Design the moving piece of a relief valve that keeps a vacuum pump shut in service and lets gas out when the pump warms up. Measure from the small end of its seat.

The seat is a 45 degree cone, 11 mm across at 0 and 22 mm at 5.5 mm. Beyond it the chamber is 26.5 mm wide. A cap closes the chamber, with its inner face at 23 mm and a 5 mm guide bore from there to 39 mm. The spring is 10 mm outside, 8.8 inside; it sits between the cap's face and the poppet, 16 mm long when shut, and pushes with 3.2 N. The seal is an FKM O-ring, 11.5 x 2.5.

The poppet must open below 0.25 bar, lift 3 mm and stop. Under vacuum the atmosphere presses it home with about 20 N, which the O-ring alone shouldn't carry. Process gas and moisture pass it. 1,200 a year.

Moist process gas and a round shape point to 304L, turned from bar. The O-ring sits in a 12 mm groove behind a conical nose, 14 mm at its widest, which leads the ring on and keeps it there when gas rushes past. It seals on a line about 16 mm across, so 3.2 N over 200 mm² opens at 0.16 bar.

Behind the groove a 22 mm disc has a 45 degree edge that meets the seat as a metal stop and limits the squeeze under vacuum. Round the disc 171 mm² stays open, more than the 95 mm² throat. The tightest place is between the nose's tip and the seat: at 3 mm lift the gap there is 2.2 mm, or about 85 mm². That is a tenth less than the throat, so reckon the gas flow on 85 mm².

The spring rests on the disc's back at 7 mm, round an 8 mm stem. That stem ends at 20 mm, 3 mm short of the cap, and so sets the lift. From there a 4.9 mm stem runs in the guide for its full 16 mm.

CAD program (build123d, mm):

```python
"""Relief poppet."""

from collections import namedtuple
from build123d import *

Round = namedtuple("Round", "start outside inside", defaults=[()])  # steps up z: (diameter, length) or (diameter, length, end diameter)
RELIEF_POPPET = Round(0, [(10.8, 1.6, 14), (14, 0.2), (12, 2.6), (19.8, 1.1, 22), (22, 1.5), (8, 13), (4.9, 19)])  # nose that keeps the O-ring on, groove, disc, stop, stem


def outline(start, steps):
    """Corners (diameter, z) of a row of steps."""
    points = []
    for d, length, *taper in steps:
        points += [p for p in ((d, start), (taper[0] if taper else d, start + length)) if p not in points[-1:]]
        start += length
    return points


def revolved(points):
    with BuildPart() as body:
        with BuildSketch(Plane.XZ):
            Polygon(*points, align=None)
        revolve(axis=Axis.Z)
    return body.part


shape = RELIEF_POPPET

outside = [(d / 2, z) for d, z in outline(shape.start, shape.outside)]
inside = [(d / 2, z) for d, z in outline(shape.start, shape.inside)] or [(0, shape.start), (0, outside[-1][1])]

result = revolved(outside + inside[::-1])
```
